Design the hard body of a screw cap for sample tubes that stand at 9 mm pitch, turned by gloved fingers or from above by a six-grooved driver, 4.0 mm across at the cap's top, tapering 1° a side to 3.9 mm at its end, and 3.0 mm at its grooves, that enters 2.9 mm. From the skirt's lower edge, which lands on a shoulder 8.45 mm across, the tube's 7.0 mm neck rises 4.3 mm with two-start right-hand ridges to 7.6 mm (1.25 mm pitch, 15° flanks). A soft seal is to be fused inside: a plug with a wall of at least 0.6 mm, 5.75 mm across at its end 1.2 mm up and 6.1 mm at the top, and a flange that needs 0.45 mm between rim and roof. It must bear 180 N mm and an autoclave at 121 °C; 5 million are needed a year.

PP stands the autoclave and bonds to a suitable soft seal. The cap is injection moulded 8.65 mm across, which leaves 0.35 mm to its neighbour.

The skirt's bore is 7.7 mm, with the thread called out on it: ridges to 7.1 mm, running right up to the roof. Stripping them off a core would stretch them 8.5%, so the core unscrews. The 24 flutes are only 0.11 mm deep, because the skirt behind them is about 0.36 mm at the full bore's lower end and thinner toward the roof. They give grip and hold the cap still while the core turns.

The roof's underside is at 4.75 mm, which gives the flange its 0.45 mm. A closed well inside the plug houses the 3.0 mm deep socket. Its six splines carry about 24 MPa at 180 N mm, and their tops run to points that turn the driver into mesh. The roof gate lies in a dimple.

CAD program (FreeCAD, mm):

```python
"""Cap. Hard first shot; its origin is the middle of the skirt's lower edge."""

import math

import FreeCAD as App
import Part
from FreeCAD import Vector

ROOT_R = 0.12  # inside corners
SKIRT_BORE_D = 7.7
CAP_D, CAP_H, CAP_EDGE, CAP_DRAFT = 8.65, 5.2, 0.25, 0.5
FLUTES, FLUTE_R, FLUTE_DEPTH, FLUTE_START = 24, 1.6, 0.11, 10
ROOF, WELL_FLOOR = 0.45, 0.4
CAP_LEAD_D, CAP_LEAD_H = 7.9, 0.5
SOCKET_D, SOCKET_DRAFT, SOCKET_LEAD_R = 4.0, 1, 0.5  # takes the maker's own driver
SPLINES, SPLINE_TIP_D, SPLINE_R = 6, 3.0, 1.0
POINT_D, POINT_Z, POINT_H = 4.2, 4.95, 1.0  # the splines' pointed tops turn the driver into mesh
PLUG_D, PLUG_Z, PLUG_EDGE = 5.75, 1.2, 1.0  # it ends inside the skirt, and leaves room for ice
PLUG_TOP_D = 6.1
SEAL_T = 0.6  # the thinnest wall that TPE fills
DIMPLE_D, DIMPLE_FLOOR_D, DIMPLE_H = 0.9, 0.6, 0.12
CAP_GATE_Y = 3.1  # in the roof, between well and skirt
UNDER_ROOF = CAP_H - ROOF
WELL_Z = PLUG_Z + SEAL_T
SOCKET_Z = WELL_Z + WELL_FLOOR

ORIGIN = Vector(0, 0, 0)
AXIS = Vector(0, 0, 1)


def corner_arc(before, corner, after, radius):
    """The arc that rounds a section's corner, from the side of before to the side of after."""
    a = (before - corner).normalize()
    b = (after - corner).normalize()
    middle = (a + b).normalize()
    half = a.getAngle(b) / 2
    reach = radius / math.tan(half)
    return Part.Arc(corner + a * reach,
                    corner + middle * (radius / math.sin(half) - radius),
                    corner + b * reach)


def revolved(*wires):
    """The solid that a closed section in the XZ plane sweeps round the Z axis."""
    return Part.Face(Part.Wire(list(wires))).revolve(ORIGIN, AXIS, 360)


def dimple():
    """The recess round the gate, drawn opening downward; it is turned over for the top of the roof."""
    return Part.makeCone(DIMPLE_D / 2, DIMPLE_FLOOR_D / 2, DIMPLE_H)


def well():
    """The outside of the cap's well, which the seal covers."""
    bottom = Vector(0, 0, WELL_Z)
    top = Vector(PLUG_TOP_D / 2 - SEAL_T, 0, UNDER_ROOF)
    arc = corner_arc(bottom, Vector(PLUG_D / 2 - SEAL_T, 0, WELL_Z), top, PLUG_EDGE - SEAL_T)
    outline = Part.makePolygon([arc.EndPoint, top, Vector(0, 0, UNDER_ROOF), bottom, arc.StartPoint])
    return revolved(arc.toShape(), outline)


def spline():
    """One round spline of the drive socket, toward +X; its top runs to a point in the socket's wall."""
    x = SPLINE_TIP_D / 2 + SPLINE_R
    height = POINT_Z - POINT_H - WELL_Z
    top_r = SPLINE_R - height * math.tan(math.radians(SOCKET_DRAFT))
    body = Part.makeCone(SPLINE_R, top_r, height, Vector(x, 0, WELL_Z))
    circle = Part.Wire(Part.makeCircle(top_r, Vector(x, 0, WELL_Z + height)))
    point = Part.makeLoft([circle, Part.Vertex(POINT_D / 2, 0, POINT_Z)], True)
    return body.fuse(point)


def socket():
    """The room of the drive socket, with its rounded mouth."""
    mouth = Vector(SOCKET_D / 2, 0, CAP_H)
    floor = Vector(SOCKET_D / 2 - (CAP_H - SOCKET_Z) * math.tan(math.radians(SOCKET_DRAFT)), 0, SOCKET_Z)
    rim = Vector(CAP_D / 2, 0, CAP_H)
    arc = corner_arc(floor, mouth, rim, SOCKET_LEAD_R)
    start = arc.StartPoint
    # The wall's seam lies inside a spline, the mouth's seam between two splines
    wall = Part.makeCone(floor.x, start.x, start.z - SOCKET_Z, Vector(0, 0, SOCKET_Z))
    outline = Part.makePolygon([arc.EndPoint, rim, Vector(0, 0, CAP_H + ROOF), Vector(0, 0, start.z), start])
    lead = revolved(arc.toShape(), outline).rotated(ORIGIN, AXIS, 180 / SPLINES)
    room = wall.fuse(lead)
    one = spline()
    room = room.cut([one.rotated(ORIGIN, AXIS, i * 360 / SPLINES) for i in range(SPLINES)])
    return room.makeFillet(ROOT_R, [e for e in room.Edges if abs(e.CenterOfMass.z - SOCKET_Z) < 0.001])


# Fluted skirt
draft = CAP_H * math.tan(math.radians(CAP_DRAFT))
part = Part.makeCone(CAP_D / 2, CAP_D / 2 - draft, CAP_H)
flute = Part.makeCone(FLUTE_R, FLUTE_R + draft, CAP_H, Vector(CAP_D / 2 - FLUTE_DEPTH + FLUTE_R, 0, 0))
part = part.cut([flute.rotated(ORIGIN, AXIS, FLUTE_START + i * 360 / FLUTES) for i in range(FLUTES)])

# Top edge, and the skirt's threaded bore with its lead-in
edge = revolved(Part.makePolygon([
    Vector(CAP_D / 2, 0, CAP_H - CAP_EDGE),
    Vector(CAP_D / 2, 0, CAP_H),
    Vector(CAP_D / 2 - CAP_EDGE, 0, CAP_H),
    Vector(CAP_D / 2, 0, CAP_H - CAP_EDGE),
]))
bore = revolved(Part.makePolygon([
    Vector(0, 0, 0),
    Vector(CAP_LEAD_D / 2, 0, 0),
    Vector(SKIRT_BORE_D / 2, 0, CAP_LEAD_H),
    Vector(SKIRT_BORE_D / 2, 0, UNDER_ROOF),
    Vector(0, 0, UNDER_ROOF),
    Vector(0, 0, 0),
]))
part = part.cut(edge).cut(bore)

# Well with the drive socket, and the gate's dimple
part = part.fuse(well()).removeSplitter()
part = part.makeFillet(ROOT_R, [e for e in part.Edges if abs(e.CenterOfMass.z - UNDER_ROOF) < 0.01])
part = part.cut(socket())
gate = dimple()
gate.Placement = App.Placement(Vector(0, CAP_GATE_Y, CAP_H), App.Rotation(Vector(1, 0, 0), 180))
part = part.cut(gate)

result = part
Part.show(result)
```
